Twelve of these are needed a year to hold a sealed 35 x 47 x 7 mm ball bearing in a 4 mm aluminium plate, both in a robot's track frame and in its swinging flippers. The plate has a 52 mm bore and four countersunk M3 clearance holes on a 62 mm circle, with the screws entering from its outer face. Nothing may stand out beyond that face. On the inner side, an opening in some of the plates begins 41.5 mm from the bearing's axis. A knock on a flipper can load the bearing with 620 N radially. Grit and splashes reach the outer face.

The plate is thinner than the bearing, so the housing carries the bearing mostly on the inner side. It is turned from 6061-T6 bar, with the bearing seat and spigot round one axis.

The 51.96 mm spigot is 4 mm long and ends flush with the plate's outer face. Behind it a flange of 70 mm diameter and 6 mm thickness takes the four M3 threads. Its 35 mm radius stops 6.5 mm short of the plate's opening.

The seat is 46.98 mm, a 0.02 mm press on the outer ring, and 8 mm deep for the 7 mm bearing. A 2 mm lip with a 43 mm bore stops the ring at the outer face and covers its edge. At 620 N the seat carries 620 / (47 x 7) = 1.9 MPa. About 6 mm of metal stays between seat and threads.

The part in CadQuery (millimetres):

```python
"""Bearing housing."""

import cadquery as cq

PILOT_PLAY = 0.04
PRESS = 0.02
PLATE = 4
HOUSING_SPIGOT, HOUSING_D, HOUSING_FLANGE, HOUSING_LIP = 52, 70, 6, 2
HOUSING_SCREW_R, HOUSING_SCREWS = 31, 4
HOUSING_SECTION = [
    (43, 0, 0.3), (HOUSING_SPIGOT - PILOT_PLAY, 0, 0.5), (HOUSING_SPIGOT - PILOT_PLAY, PLATE), (HOUSING_D, PLATE, 0.3),
    (HOUSING_D, PLATE + HOUSING_FLANGE, 0.5), (47 - PRESS, PLATE + HOUSING_FLANGE, 0.5), (47 - PRESS, HOUSING_LIP), (43, HOUSING_LIP)]


def section(corners):
    """The (radius, z) outline of a turned section, with its chamfers."""
    points, outline = [cq.Vector(c[0] / 2, c[1]) for c in corners], []
    for k, (corner, point) in enumerate(zip(corners, points)):
        beside = (points[k - 1], points[(k + 1) % len(points)])
        outline += [point + (other - point).normalized() * corner[2] for other in beside] if len(corner) > 2 else [point]
    return [(round(p.x, 4), round(p.y, 4)) for p in outline]


housing = (
    cq.Workplane("XZ")
    .polyline(section(HOUSING_SECTION)).close()
    .revolve(360, (0, 0, 0), (0, 1, 0))
    .faces(">Z").workplane(origin=(0, 0, 0))
    .polarArray(HOUSING_SCREW_R, 45, 360, HOUSING_SCREWS)
    .hole(3)
)

result = housing
```
